- Couples pressed-on gears to a lay shaft; slid on from above with its gears, after the gearbox is closed.
- Datum: shaft axis; z = 0 at the collar it stands on; mm.
- Shaft: 9.96 seat, two opposite keys 3 x 3 x 14, each 1.2 proud, from z 0.5 to 14.5. A circlip 1 thick sits in a groove from z 14.7.
- Gears: a wheel, bore 20, z 10 to 15.4, with a shallow recess in its top face up to z 16.4. On one of the two hubs also a pinion, bore 17, z 3 to 10. Neither has a keyway.
- A cover lies at z 17; the passage below z 2.5 is 19.5 across.
- Torque: 8.9 Nm when a brake holds, reversing.
- 800 a year, two per module, running in grease.

Press fits at the gears and a sliding fit at the shaft meet in this thin sleeve, so it is 42CrMo4, turned from tempered bar with ground seats.

The seats step up so that both gears go on from below, the wheel first: 17.04 for the pinion, 20.04 for the wheel, each 0.04 over its bore. The 1.5 mm step stops the pinion, and a 24 mm head in the wheel's recess stops the wheel. Both hubs are alike, though one has no pinion.

The bore is 10.00. The gears squeeze it by an estimated 0.03 mm at most, which the shaft's 9.96 seat allows for.

Two opposite keyways are broached in one pull, 12.8 across. Each key takes 8.9 / 2 / 0.005 = 890 N, about 60 MPa on its flank, and 2.1 mm of wall remains over it. A 17 mm counterbore sinks the circlip below the cover.

The model, in OpenSCAD:

```openscad
// Lay hub, about the shaft's axis. Heights are the gearbox's: the brief's z = 0, where the hub stands on its collar, is Z = 16.5 here.

$fn = 96;
eps = 0.01;

B6900 = [10, 22, 6];
LAY_KEY = [3, 3, 14];
LAY_KEYWAY = [1.8, 1.4];  // depth in the shaft, in the hub
DECK = 26.5;
TOP_GEAR_TOP = 32.9;
LAY_HIGH = 9.5;
LAY_COLLAR_L = 1;
LAY_CLIP_AT = 31.2;
LAY_PINION_BORE = 17;
LAY_WHEEL_BORE = 20;
LAY_HUB_HEAD = TOP_GEAR_TOP - 1;
LAY_PRESS = 0.04;
LAY_HUB_START = LAY_HIGH + B6900[2] + LAY_COLLAR_L;
LAY_HUB_HEAD_D = 24;
LAY_HUB_RECESS_D = 17;
LAY_HUB_RECESS_AT = LAY_CLIP_AT - 0.15;
LAY_HUB_KEYWAYS = B6900[0] + 2 * LAY_KEYWAY[1];  // across both
chamfer = 0.3;


// The half section of the hub as (radius, z), counter-clockwise.
module half_section() {
    c = chamfer;
    bore = B6900[0] / 2;
    pinion = (LAY_PINION_BORE + LAY_PRESS) / 2;
    wheel = (LAY_WHEEL_BORE + LAY_PRESS) / 2;
    head = LAY_HUB_HEAD_D / 2;
    recess = LAY_HUB_RECESS_D / 2;

    polygon([
        // outside, upward
        [pinion - c, LAY_HUB_START], [pinion, LAY_HUB_START + c],
        [pinion, DECK],
        [wheel - c, DECK], [wheel, DECK + c],
        [wheel, LAY_HUB_HEAD],
        [head - c, LAY_HUB_HEAD], [head, LAY_HUB_HEAD + c],
        [head, TOP_GEAR_TOP - c], [head - c, TOP_GEAR_TOP],
        // inside, downward
        [recess + c, TOP_GEAR_TOP], [recess, TOP_GEAR_TOP - c],
        [recess, LAY_HUB_RECESS_AT],
        [bore + c, LAY_HUB_RECESS_AT], [bore, LAY_HUB_RECESS_AT - c],
        [bore, LAY_HUB_START + c], [bore + c, LAY_HUB_START]
    ]);
}


module keyways() {
    translate([-LAY_HUB_KEYWAYS / 2, -LAY_KEY[0] / 2, LAY_HUB_START - eps])
        cube([LAY_HUB_KEYWAYS, LAY_KEY[0], TOP_GEAR_TOP - LAY_HUB_START + 2 * eps]);
}


module hub() {
    difference() {
        rotate_extrude() half_section();
        keyways();
    }
}

hub();
```
